- Coloured accent plate on each flank of a pool robot. One piece must fit both sides, turned about the vertical.
- Datum: a 3.5 mm screw's centre on the underside of the robot's deck. The screw is driven upward into the deck.
- The deck's edge is 15.6 mm outward from there and runs in by 5° toward the back.
- That edge is recessed by 3 to 4 mm, from 30.5 mm ahead of the screw to 32.5 mm behind it.
- The track's lugs pass 18 mm below the datum at the recess's front end.
- Load: scrapes along pool walls and handling.
- Strong sun, chlorinated water; the colour must last.
- 40,000 a year.

Colour that lasts in the sun decides the material: ASA, coloured through, so a scrape shows no other layer. Moulding gives the finished face without paint.

The plate is 61 × 30 mm and fits the recess with 1.5 mm to spare at the front end and 0.7 mm at the back. It is 4.4 mm thick, so it stands slightly proud. The outer edge is bevelled and the corners have a 7 mm radius, to slide along a wall and not catch. It reaches 15 mm below the deck's underside, 3 mm clear of the track.

A foot, 24 mm wide and 3 mm thick, runs inward under the deck. Its 4 mm hole lies 15.8 mm behind the plate's back, so one hidden screw holds the piece. Foot and hole are on the middle line, which lets the same piece serve left and right.

The part in FreeCAD (millimetres):

```python
"""Side insert. Yellow plate on the robot's flank. x points outward and z up; the origin is the middle
of the plate's back, 15.8 outward from the screw's centre and level with the deck's underside."""

import math

import FreeCAD as App
import Part
from FreeCAD import Vector

WALL = 3
DRAFT = 0.6


def rounded_rectangle(x, width, height, r):
    """A rounded rectangle in the y-z plane at that x."""
    y, z = width / 2, height / 2
    k = r * (1 - math.sqrt(0.5))
    a, b = Vector(x, y, -z + r), Vector(x, y, z - r)
    c, d = Vector(x, y - r, z), Vector(x, -y + r, z)
    e, f = Vector(x, -y, z - r), Vector(x, -y, -z + r)
    g, h = Vector(x, -y + r, -z), Vector(x, y - r, -z)
    return Part.Wire([
        Part.LineSegment(a, b).toShape(),
        Part.Arc(b, Vector(x, y - k, z - k), c).toShape(),
        Part.LineSegment(c, d).toShape(),
        Part.Arc(d, Vector(x, -y + k, z - k), e).toShape(),
        Part.LineSegment(e, f).toShape(),
        Part.Arc(f, Vector(x, -y + k, -z + k), g).toShape(),
        Part.LineSegment(g, h).toShape(),
        Part.Arc(h, Vector(x, y - k, -z + k), a).toShape(),
    ])


def rectangle(x, inset):
    """The tongue's outline at that x, drawn in by inset on every side."""
    y = 12 - inset
    low, high = -WALL + inset, -inset
    return Part.makePolygon([
        Vector(x, -y, low),
        Vector(x, y, low),
        Vector(x, y, high),
        Vector(x, -y, high),
        Vector(x, -y, low),
    ])


plate = Part.makeLoft(
    [
        rounded_rectangle(x, 61 - 2 * less, 30 - 2 * less, 7 - less)
        for x, less in ((0, 0), (2.4, 0.2), (4.4, 2.4))
    ],
    True,
    True,
)
tongue = Part.makeLoft(
    [rectangle(1, 0), rectangle(1 - 22, 22 * math.tan(math.radians(DRAFT)))], True, True
)
hole = Part.makeCylinder(4 / 2, 5, Vector(-15.8, 0, -4))

result = plate.fuse(tongue).removeSplitter().cut(hole)
Part.show(result)
```
